We need 5,000 a year of a small pinion that passes 0.35 N m, reversing, at up to about 1,700 rpm inside a greased servo gearbox. Taking z = 0 at its lower thrust face, a steel wheel's hub surrounds it from z 0 to 2 mm and brings the torque, and it drives a 35-tooth wheel of module 0.4 (profile shift −0.4), 1.9 mm wide from z 2.4 to 4.3, on an axis 9 mm away. Two fixed bronze bushes with 2.51 mm bores support it: their flange faces stand at z 0 and z 4.5, and each bore runs 2.2 mm outward from there.

A 9 mm centre distance at module 0.4 makes 45 teeth in all, so this pinion has 10. The shift of +0.4 balances the wheel's and thickens the roots.

The root is only 3.32 mm across. A bore for a 2.5 mm pin would leave 0.4 mm of steel, so the pinion is solid and turns on its own 2.48 mm journals, with 0.03 mm of play. The tooth load is 0.35 / (0.002 x cos 20°) = 186 N. Even if one journal took all of it, over the 1.6 mm that bears between the chamfers, the bronze would see 47 MPa.

For the first 2 mm the teeth are turned down to 4.1 mm and pressed into a matching toothed hole in the wheel, which carries the torque by shape. The body is 4.4 mm long and leaves 0.1 mm of end play.

It is turned from 16MnCr5 bar, hobbed and case-hardened. The journals and the pressed end are ground in one holding, so they run true.

The part in CadQuery (millimetres):

```python
"""Second pinion."""

import math
import cadquery as cq

EDGE = 0.2
SECOND_PINION = (0.4, 10, 0.4, 0.01)
PRESSURE_ANGLE = 20
JOURNAL_D, JOURNAL_L = 2.48, 2.1  # the pinion is solid, and turns on its own journals in the two bronze bushes
STUB_LEAD = 0.1
SECOND_L = 4.4
SECOND_STUB_D = 4.1
SECOND_HUB_T = 2


def polar(r, degrees):
    return (r * math.cos(math.radians(degrees)), r * math.sin(math.radians(degrees)))


def tip_d(gear):
    module, teeth, shift, _ = gear
    return module * (teeth + 2 + 2 * shift)


def root_d(gear):
    module, teeth, shift, _ = gear
    return module * (teeth - 2.5 + 2 * shift)


def base_d(gear):
    return gear[0] * gear[1] * math.cos(math.radians(PRESSURE_ANGLE))


def half_tooth(gear, r):
    """Half the angle that an involute tooth spans at radius r."""
    module, teeth, shift, thinning = gear
    pressure, roll = math.radians(PRESSURE_ANGLE), math.acos(min(base_d(gear) / 2 / r, 1))
    thickness = module * (math.pi / 2 + 2 * shift * math.tan(pressure)) - thinning
    return math.degrees(thickness / (module * teeth) + math.tan(pressure) - pressure - math.tan(roll) + roll)


def gear_profile(gear):
    """A spur gear with a tooth on +x."""
    pitch, root, tip = 360 / gear[1], root_d(gear) / 2, tip_d(gear) / 2
    start = max(base_d(gear) / 2, root)
    middle = (start + tip) / 2
    low, mid, high = (half_tooth(gear, r) for r in (start, middle, tip))
    profile = cq.Workplane("XY").moveTo(*polar(root, -low))
    for k in range(gear[1]):
        a = k * pitch
        if start > root:
            profile = profile.lineTo(*polar(start, a - low))
        profile = (
            profile.threePointArc(polar(middle, a - mid), polar(tip, a - high))
            .threePointArc(polar(tip, a), polar(tip, a + high))
            .threePointArc(polar(middle, a + mid), polar(start, a + low))
        )
        if start > root:
            profile = profile.lineTo(*polar(root, a + low))
        profile = profile.threePointArc(polar(root, a + pitch / 2), polar(root, a + pitch - low))
    return profile.close()


def pinion_part(gear, length, stub_d, stub_to):
    """Where a pinion's teeth are turned down, it is pressed into its wheel."""
    blank = (
        cq.Workplane("XY")
        .circle(stub_d / 2)
        .extrude(stub_to)
        .faces("<Z")
        .edges()
        .chamfer(STUB_LEAD)
        .union(cq.Workplane("XY", origin=(0, 0, stub_to)).circle((tip_d(gear) + 1) / 2).extrude(length - stub_to))
    )
    return gear_profile(gear).extrude(length).intersect(blank)


journals = (
    cq.Workplane("XY", origin=(0, 0, -JOURNAL_L))
    .circle(JOURNAL_D / 2)
    .extrude(SECOND_L + 2 * JOURNAL_L)
    .faces("<Z or >Z")
    .edges()
    .chamfer(EDGE)
)

result = pinion_part(SECOND_PINION, SECOND_L, SECOND_STUB_D, SECOND_HUB_T).union(journals)
```
